The last reduction of a small helicopter needs its driving gear: 3:1, from 4,200 to 1,400 rpm, with up to 20 N m on the driving shaft.

The mate is an acetal gear of module 3 with 60 teeth and a 20 degree pressure angle, 28 mm wide, at a centre distance of 120 mm. Measure heights from the top face of the ball bearing under your part. The mate spans 6 to 34 mm. The bearing's inner ring is 20.4 mm across, and only that ring may be touched. A fixed housing begins at 47 mm.

The upright shaft is 15 mm in diameter, with a 5 mm cross hole at 40.5 mm for a 28 mm long coiled pin. The gears run open and dry inside a dusty body. Thirty are needed a year.

A 3:1 ratio at module 3 and 120 mm centres gives 20 teeth. The tooth force is 20 N m / 0.03 m = 667 N, or only about 25 MPa at a steel tooth's root, so 42CrMo4 needs no hardened teeth against acetal. It is turned from a slug, hobbed and blackened.

The teeth are 30 mm wide, one more than the mate at each end, so that small height errors cost no contact and wear no step into the plastic.

Below them, a 20 mm hub stands on the bearing's inner ring and clears the outer one. Above them, a 28 mm hub takes the cross pin clear of the mate and matches the pin's length. Each of the pin's two shear planes carries 20 / 0.015 = 1.3 kN. The hub ends at 46 mm, 1 mm under the housing. The hobbed teeth are thinned by 0.2 mm for backlash.

The model, in CadQuery:

```python
"""Pinion. It stands at z = 382, the top face of the bearing under it; take 382 off each z for the brief's heights."""

import math
import cadquery as cq


def polar(radius, angle):
    return radius * math.cos(math.radians(angle)), radius * math.sin(math.radians(angle))


LEAD_IN = 0.5
MODULE = 3
PINION_TEETH = 20
BACKLASH = 0.2
SHAFT_D = 15
SHAFT_PIN = 5
BLOCK_T = 12
LOWER_BLOCK_Z = 370
GEAR_FOOT = LOWER_BLOCK_Z + BLOCK_T
GEAR_Z = 388
GEAR_W = 28
PINION_PIN_Z, PINION_TOP = 422.5, 428


def gear_outline(plane, module, teeth, backlash):
    """Involute teeth of 20 degrees, one of them on the X axis."""
    pitch_r, pressure = module * teeth / 2, math.radians(20)
    base, root, tip = pitch_r * math.cos(pressure), pitch_r - 1.25 * module, pitch_r + module
    half = (module * math.pi / 2 - backlash) / 2 / pitch_r + math.tan(pressure) - pressure
    radii = [root + (tip - root) * k / 4 for k in range(5)]
    sides = [(r, math.degrees(half - math.tan(turn) + turn)) for r in radii for turn in [math.acos(min(base / r, 1))]]
    sketch = plane.moveTo(*polar(root, -sides[0][1]))
    for middle in (360 * k / teeth for k in range(teeth)):
        rise, fall = ([polar(r, middle + way * angle) for r, angle in sides] for way in (-1, 1))
        sketch = (
            sketch.spline(rise[1:], includeCurrent=True)
            .threePointArc(polar(tip, middle), fall[-1])
            .spline(fall[-2::-1], includeCurrent=True)
            .threePointArc(polar(root, middle + 180 / teeth), polar(root, middle + 360 / teeth - sides[0][1]))
        )
    return sketch.close()


low, high = GEAR_Z - 1, GEAR_Z + GEAR_W + 1

foot = (
    cq.Workplane("XY", origin=(0, 0, GEAR_FOOT))
    .circle(10)
    .extrude(low - GEAR_FOOT)
    .faces("<Z")
    .edges()
    .chamfer(0.5)
)
hub = (
    cq.Workplane("XY", origin=(0, 0, high))
    .circle(14)
    .extrude(PINION_TOP - high)
    .faces(">Z")
    .edges()
    .chamfer(1)
)
gear = gear_outline(cq.Workplane("XY", origin=(0, 0, low)), MODULE, PINION_TEETH, BACKLASH).extrude(high - low)

# A bore that fits, with a lead-in at the top
pinion = (
    gear.union(foot)
    .union(hub)
    .faces(">Z")
    .workplane()
    .hole(SHAFT_D)
    .faces(">Z")
    .edges(cq.selectors.RadiusNthSelector(0))
    .chamfer(LEAD_IN)
)

pin_hole = cq.Workplane("XZ").center(0, PINION_PIN_Z).circle(SHAFT_PIN / 2).extrude(20, both=True)

result = pinion.cut(pin_hole)
```
